A small gear on a motor's shaft turns the head of a robot mast through a steel gear of 68 teeth, module 1, 20° pressure angle. The two axes are 43 mm apart. From the motor's face, the big gear's teeth lie between 14 and 23 mm, a mounting plate ends at 6 mm, and the pocket round the small gear is 23 mm wide and closes at 24 mm. The shaft is 8 mm in diameter and 20 mm long, with a flat 1 mm deep over its last 15 mm. The head's torque is 5 N m rated and 10 N m at peak, in both directions, and aiming wants little backlash. Twenty are made a year.

Centres of 43 mm at module 1 leave 86 - 68 = 18 teeth, just enough to avoid undercut at 20°. The rated 5 N m is 147 N at the big gear's 34 mm pitch radius. Over 9 mm of contact the tooth root sees about 53 MPa, and twice that at peak, which suits plain C45.

The teeth are 10 mm wide, so they cover the mating gear with 1 mm to spare. Below them a 6 mm long hub holds an M3 set screw that bears on the shaft's flat; retaining compound fills the 8 mm bore. The hub is 15 mm across, under the 15.5 mm root circle, so the hob runs out freely.

The whole piece is 16 mm long. Set 1 mm above the plate, it ends 1 mm below the pocket's roof. It is turned and bored, hobbed, then tapped. The teeth are thinned by 0.08 mm for running clearance.

The part in build123d (millimetres):

```python
"""Pinion. The hub's lower end lies on z = 0, which is 7 mm above the motor's face; the teeth are up."""

import math
from build123d import *

PITCHES = {3: 0.5, 4: 0.7, 5: 0.8, 6: 1.0}  # ISO 261 coarse
EDGE = 0.5  # lead-in on turned corners and bored seats
MODULE = 1
PINION_TEETH = 18
BACKLASH = 0.08
PINION_HUB_D = 15
PINION_HUB_L = 6
PINION_W = 10
MOTOR_SHAFT_D = 8
UP = (Align.CENTER, Align.CENTER, Align.MIN)
DOWN = (Align.CENTER, Align.CENTER, Align.MAX)


def polar(r, angle):
    return r * math.cos(math.radians(angle)), r * math.sin(math.radians(angle))


def facing(point, way, across=None):
    """The place at a point whose z points along way."""
    return Plane(origin=point, x_dir=across, z_dir=way).location


def radial(d, z, side=1):
    """The place on a diameter's +x side, or its -x side, that looks outward."""
    return [facing((side * d / 2, 0, z), (side, 0, 0))]


def drill(places, d, depth):
    with Locations(*places):
        Cylinder(d / 2, depth, align=DOWN, mode=Mode.SUBTRACT)


def tap(places, d, depth, run_out=3):
    """A thread, and so many pitches of core hole under it."""
    drill(places, d, depth)
    if run_out:
        drill(places, d - PITCHES[d], depth + run_out * PITCHES[d])


def contour(steps, inside=False):
    """Radius and height along a turned face, with lead-ins. steps: the first height, then (diameter, height) for each step."""
    way, (z, *rest) = -1 if inside else 1, steps
    radii = [d / 2 for d, _ in rest]
    points = []
    for k, (d, end) in enumerate(rest):
        r = d / 2
        before = way * (r - radii[k - 1]) if k else 2 * EDGE
        after = way * (r - radii[k + 1]) if k + 1 < len(rest) else 2 * EDGE
        a, b = (min(EDGE, rise / 2, (end - z) / 3) for rise in (before, after))
        points += [(r - way * a, z), (r, z + a)] if a > 0 else [(r, z)]
        points += [(r, end - b), (r - way * b, end)] if b > 0 else [(r, end)]
        z = end
    return points


def half_section(outside, inside=None):
    """The sketch that a turned piece is revolved from."""
    rim = contour(outside)
    bore = contour(inside, True) if inside else [(0, rim[0][1]), (0, rim[-1][1])]
    with BuildSketch(Plane.XZ) as sketch:
        with BuildLine():
            Polyline(*rim, *bore[::-1], close=True)
        make_face()
    return sketch.sketch


def gear_teeth(teeth, z):
    """Involute teeth of 20 degrees, the first on +x."""
    pitch_r, pressure = MODULE * teeth / 2, math.radians(20)
    base, root, tip = pitch_r * math.cos(pressure), pitch_r - 1.25 * MODULE, pitch_r + MODULE

    def half_angle(r):
        slope = math.acos(min(base / r, 1))
        return math.degrees((math.pi * MODULE / 2 - BACKLASH) / (2 * pitch_r) + math.tan(pressure) - pressure - math.tan(slope) + slope)

    flank = [max(base, root), pitch_r, tip]
    with BuildSketch(Plane.XY.offset(z)) as sketch:
        with BuildLine():
            for k in range(teeth):
                middle, foot = 360 * k / teeth, half_angle(root)
                for s in (-1, 1):
                    ThreePointArc(*[polar(r, middle + s * half_angle(r)) for r in flank])
                    if root < base:
                        Line(polar(root, middle + s * foot), polar(base, middle + s * foot))
                Line(polar(tip, middle - half_angle(tip)), polar(tip, middle + half_angle(tip)))
                Line(polar(root, middle + foot), polar(root, middle + 360 / teeth - foot))
        make_face()
    return sketch.sketch


def tip_d(teeth):
    return MODULE * (teeth + 2)


PINION_OUT = [0, (PINION_HUB_D, PINION_HUB_L), (tip_d(PINION_TEETH), PINION_HUB_L + PINION_W)]
PINION_IN = [0, (MOTOR_SHAFT_D, PINION_HUB_L + PINION_W)]


def cut_teeth(teeth, z, width):
    """Takes the gaps between the teeth out of a turned blank."""
    add(gear_gaps(teeth, z, width), mode=Mode.SUBTRACT)


def gear_gaps(teeth, z, width):
    with BuildPart() as gaps:
        with Locations((0, 0, z)):
            Cylinder(tip_d(teeth) / 2 + 1, width, align=UP)
        extrude(gear_teeth(teeth, z), width, dir=(0, 0, 1), mode=Mode.SUBTRACT)
    return gaps.part


with BuildPart() as pinion:
    revolve(half_section(PINION_OUT, PINION_IN), Axis.Z)
    tap(radial(PINION_HUB_D, PINION_HUB_L / 2), 3, PINION_HUB_D / 2, 0)
    cut_teeth(PINION_TEETH, PINION_HUB_L, PINION_W)

result = pinion.part
```
